One of a quadcopter's four arms, which must survive crashes and be replaceable at the field. Datum: the aircraft's centre, x outward along the arm.

- Motor axis at x = 116.7. Its foot takes four M3 screws on a 16 mm circle, at 45 degrees to x. A 4.7 mm screw head protrudes 0.9 mm below the foot.
- The root lies between two plates 5 mm apart that end at x = 37.5. M3 screws cross it at x = 11, 21.6 and 31. It must slide out with only the outer one removed.
- Neighbouring arms lie at 90 degrees. A screw head of 5.7 mm sits beside it at x = 31.6, y = 12.9.
- Crash load: 390 N, square to the plates, at the motor.
- Shield the 27.5 mm motor from hits, which come mostly from the +y side of straight ahead.
- Light; 1,000 a year of this hand. No carbon laminate can be cut.

At the edge of the plates the crash moment is 390 N x 79.2 mm = 30.9 N m. An arm 19 mm wide and 5 mm thick has 79 mm3 there, so it sees 390 MPa. That calls for 7075-T6, which yields at about 500. It is milled from plate.

The 19 mm width passes the screw head with 0.6 mm to spare. The inner end is mitred to meet its neighbours. A 3.2 mm slot, open at the root, takes the two inner screws, and only the outer one has a closed hole.

But for the outer screw's hole, the beam stays solid from x = 23.5 to 63. Further out the moment falls, so pockets from below leave a 1 mm skin and side walls. At x = 70 the stress is still only 380 MPa. Their 2.1 mm corners suit a 4 mm cutter.

The pad ends in a guard that leans to +y and reaches 22 mm past the motor's axis, almost 9 mm beyond its rim. A full 390 N on that tip would bend the arm.

CAD program (build123d, mm):

```python
"""Arm."""

import math
from build123d import *

MOTOR_XY = 82.5                       # true X, 233 diagonal
ARM_REACH = MOTOR_XY * math.sqrt(2)
ARM_T = 5
EDGE_BREAK = 0.3
M3_HOLE = 3.2
ARM_SCREW_R = (11, 31)
TAPER_R, NECK_R, NECK_HALF = 37, 98, 6.3
ROOT_R, ROOT_HALF, ROOT_GAP = 5.5, 9.5, 0.07   # mitred arm roots, narrow enough to pass the screw head beside them
ROOT_SLOT, SLOT_END = M3_HOLE, 23.5   # the two inner screws set the arm true, and it slides out past them once they are loosened
ARM_SKIN, POCKET_CORNER = 1, 2.1
BEAM_POCKET = [(63, 2.2), (94, 3.3), (105, 6.4)]   # distance from the centre and half width
POCKET_POINT = 4.5                    # the pockets round the motor's axis point at it between the screws, from this distance
ROOT_POCKET = (8.5, 23, 3.4, 7.8)     # from and to along the arm and across it
PAD_POCKETS = [[(POCKET_POINT, 0), (10.8, -5.2), (21.2, 8.2), (16.5, 16), (-6.2, 11.2), (0, POCKET_POINT), (3.9, 9), (9, 9), (9, 3.7)],
               [(0, -POCKET_POINT), (-7.8, -12.7), (7.5, -12.7)]]   # from the motor's axis
PAD_HOLE = 7                          # clears the shaft screw
FOOT_PCD = 16


def polar(r, degrees):
    return r * math.cos(math.radians(degrees)), r * math.sin(math.radians(degrees))


def diagonal(*radii):
    """Four points at each radius, at 45 degrees to x and y."""
    return [polar(r, 45 + 90 * k) for r in radii for k in range(4)]


def blend(before, corner, after):
    """Start, middle and end of the arc that rounds a corner (x, y, radius); the corner alone if it is sharp."""
    at = Vector(corner[:2])
    if len(corner) < 3:
        return [at]
    a, b = (Vector(before[:2]) - at).normalized(), (Vector(after[:2]) - at).normalized()
    half, r = math.radians(a.get_angle(b)) / 2, corner[2]
    return [at + a * (r / math.tan(half)), at + (a + b).normalized() * (r / math.sin(half) - r), at + b * (r / math.tan(half))]


def outline(corners):
    """A face through corners (x, y) or (x, y, radius)."""
    blends = [blend(corners[k - 1], c, corners[(k + 1) % len(corners)]) for k, c in enumerate(corners)]
    edges = []
    for points, following in zip(blends, blends[1:] + blends[:1]):
        if len(points) > 1:
            edges.append(Edge.make_three_point_arc(*points))
        if (following[0] - points[-1]).length > 1e-6:
            edges.append(Edge.make_line(points[-1], following[0]))
    face = Face(Wire(edges))
    return face if face.normal_at().Z > 0 else -face


def both_sides(half):
    """Corners on the +y side, followed by their mirror images."""
    return half + [(c[0], -c[1], *c[2:]) for c in reversed(half)]


def arm_outline():
    """x runs from the aircraft's centre to the motor; the guard leans to +y."""
    m, wide = ARM_REACH, ROOT_HALF + ROOT_GAP
    pad = [(NECK_R, -NECK_HALF, 20), (m + 2.4, -19, 12.5), (m + 23.5, 8, 5), (m + 17.5, 18.2, 4.5), (m - 5, 13.4, 25), (NECK_R, NECK_HALF, 22)]
    root = [(TAPER_R, ROOT_HALF, 40), (wide, ROOT_HALF, 1), (ROOT_R, ROOT_R - ROOT_GAP, 1), (ROOT_R, ROOT_SLOT / 2, 0.8), (SLOT_END, ROOT_SLOT / 2, 1.55)]
    return outline(pad + both_sides(root))


def arm_pockets():
    """The corners of each pocket in the underside."""
    x0, x1, y0, y1 = ROOT_POCKET
    roots = [[(x0, s * y0), (x1, s * y0), (x1, s * y1), (x0, s * y1)] for s in (-1, 1)]
    pads = [[(ARM_REACH + x, y) for x, y in pocket] for pocket in PAD_POCKETS]
    beam = both_sides(BEAM_POCKET)
    beam.insert(len(BEAM_POCKET), (ARM_REACH - POCKET_POINT, 0))
    return [[(x, y, POCKET_CORNER) for x, y in pocket] for pocket in (*roots, beam, *pads)]


def foot_holes():
    return diagonal(FOOT_PCD / 2)


def arm_holes():
    return {M3_HOLE: [(ARM_SCREW_R[1], 0)] + [(ARM_REACH + x, y) for x, y in foot_holes()], PAD_HOLE: [(ARM_REACH, 0)]}


def routed_plate(shape, thickness, holes, broken):
    """A flat plate with its holes; broken names the faces (0 bottom, -1 top) whose rim is chamfered."""
    with BuildPart() as p:
        extrude(shape, thickness)
        for side in broken:
            chamfer(p.faces().sort_by(Axis.Z)[side].outer_wire().edges(), EDGE_BREAK)
        for d, places in holes.items():
            with Locations(*places):
                Hole(d / 2)
    return p.part


with BuildPart() as p:
    add(routed_plate(arm_outline(), ARM_T, arm_holes(), [0, -1]))
    extrude([outline(corners) for corners in arm_pockets()], ARM_T - ARM_SKIN, mode=Mode.SUBTRACT)

result = p.part
```
